- The toothed middle layer of a drive wheel that pulls a rubber track. Wheel centre is the datum, sizes in mm.
- Track: windows 16 long and 18 wide, every 53.5. Its belt is 4.7 thick where it runs on the wheel, at radius 82, and its cleats reach radius 91.
- Pull: up to 12 N m at the wheel, in both directions. Nothing on the wheel may touch the ground before the cleats do.
- A plain disc of radius 82 lies against each side. All layers share five M5 bolts on a 132 circle and four on a 43 circle, with one of each in line; the bolts centre the layers.
- Bronze sleeves, 15.9 outside, are pressed into the middle.
- Grit and mud come in through the track's windows.
- 200 a year, without moulds.

Ten windows at 53.5 mm make a circle of 85.1 mm radius. That falls inside the belt when it lies on a rim of 82 mm, so the wheel gets ten teeth.

It is 16 mm thick, which leaves 1 mm on each side in an 18 mm window. The teeth taper from 10 mm at the root to 7.5 at the tip. At the 85.1 mm circle that leaves about 7 mm of play along the window, which gives grit some room. Down at the rim there is far less: the rounded roots spread each tooth to 14.8 mm, so only about 1.2 mm is free there before the window's edge rides up on them. The tips reach 89.5 mm: right through the belt, yet 1.5 mm below the cleats' tops.

HDPE is strong enough. At 12 N m the pull is 141 N, and one tooth loaded at its very tip sees 141 × 7.5 / (16 × 10² / 6) = 4 MPa. The roots are rounded to 3.2 mm.

The disc is milled from sheet in one set-up. The bore is 15.8 mm for a press fit, the bolt holes are 5.1 mm, and five windows save weight.

The part in CadQuery (millimetres):

```python
"""Drive core, about the wheel's axis; z = 0 is one of its faces, and the wheel's middle lies at z = 8."""

from math import acos, cos, degrees, hypot, radians, sin
import cadquery as cq

FITTED_HOLE = 5.1  # the M5 bolts also centre the wheel's layers
LEAD_IN = 0.4
WHEEL_R = 82
CORE_T = 16
DRIVE_BORE = 15.8
SPOKES, RIM_BOLT_R, HUB_BOLTS, HUB_BOLT_R = 5, 66, 4, 21.5
WINDOW_OUT, WINDOW_OUT_R, WINDOW_IN, WINDOW_IN_R = 57, 16.5, 32, 3.2
WHEEL_TEETH, TOOTH_TIP_R, TOOTH_ROOT_W, TOOTH_TIP_W, TOOTH_FILLET = 10, 89.5, 10, 7.5, 3.2


def polar(r, angle):
    return r * cos(radians(angle)), r * sin(radians(angle))


def tapered(x0, r0, x1, r1):
    """Two circles on the X axis and the tangents between them."""
    lean = degrees(acos((r0 - r1) / (x1 - x0)))
    (a, b), (c, d) = polar(r0, lean), polar(r1, lean)
    return (
        cq.Workplane("XY")
        .moveTo(x0 + a, b)
        .lineTo(x1 + c, d)
        .threePointArc((x1 + r1, 0), (x1 + c, -d))
        .lineTo(x0 + a, -b)
        .threePointArc((x0 - r0, 0), (x0 + a, b))
        .close()
    )


RIM_HOLES = [polar(RIM_BOLT_R, 360 / SPOKES * k) for k in range(SPOKES)]
HUB_HOLES = [polar(HUB_BOLT_R, 360 / HUB_BOLTS * k) for k in range(HUB_BOLTS)]


def wheel_windows():
    window = tapered(WINDOW_IN, WINDOW_IN_R, WINDOW_OUT, WINDOW_OUT_R).extrude(CORE_T).val()
    return (
        cq.Workplane("XY")
        .polarArray(0, 180 / SPOKES, 360, SPOKES)
        .eachpoint(lambda loc: window.moved(loc))
    )


def wheel_teeth():
    tooth = (
        cq.Workplane("XY")
        .polyline([
            (WHEEL_R - 1, -TOOTH_ROOT_W / 2),
            (TOOTH_TIP_R, -TOOTH_TIP_W / 2),
            (TOOTH_TIP_R, TOOTH_TIP_W / 2),
            (WHEEL_R - 1, TOOTH_ROOT_W / 2),
        ])
        .close()
        .extrude(CORE_T)
        .val()
    )
    return (
        cq.Workplane("XY")
        .polarArray(0, 180 / WHEEL_TEETH, 360, WHEEL_TEETH)
        .eachpoint(lambda loc: tooth.moved(loc))
    )


core = (
    cq.Workplane("XY")
    .circle(WHEEL_R)
    .circle(DRIVE_BORE / 2)
    .extrude(CORE_T)
    .union(wheel_teeth())
)
core = (
    core.edges("|Z")
    .filter(lambda e: hypot(e.Center().x, e.Center().y) < WHEEL_R + 0.1 and abs(e.Center().y) > 0.1)
    .fillet(TOOTH_FILLET)
)
core = (
    core.cut(wheel_windows())
    .pushPoints(RIM_HOLES + HUB_HOLES)
    .circle(FITTED_HOLE / 2)
    .cutThruAll()
)
core = (
    core.faces(">Z")
    .edges("%CIRCLE")
    .filter(lambda e: abs(e.radius() - DRIVE_BORE / 2) < 1e-3)
    .chamfer(LEAD_IN)
)

result = core
```
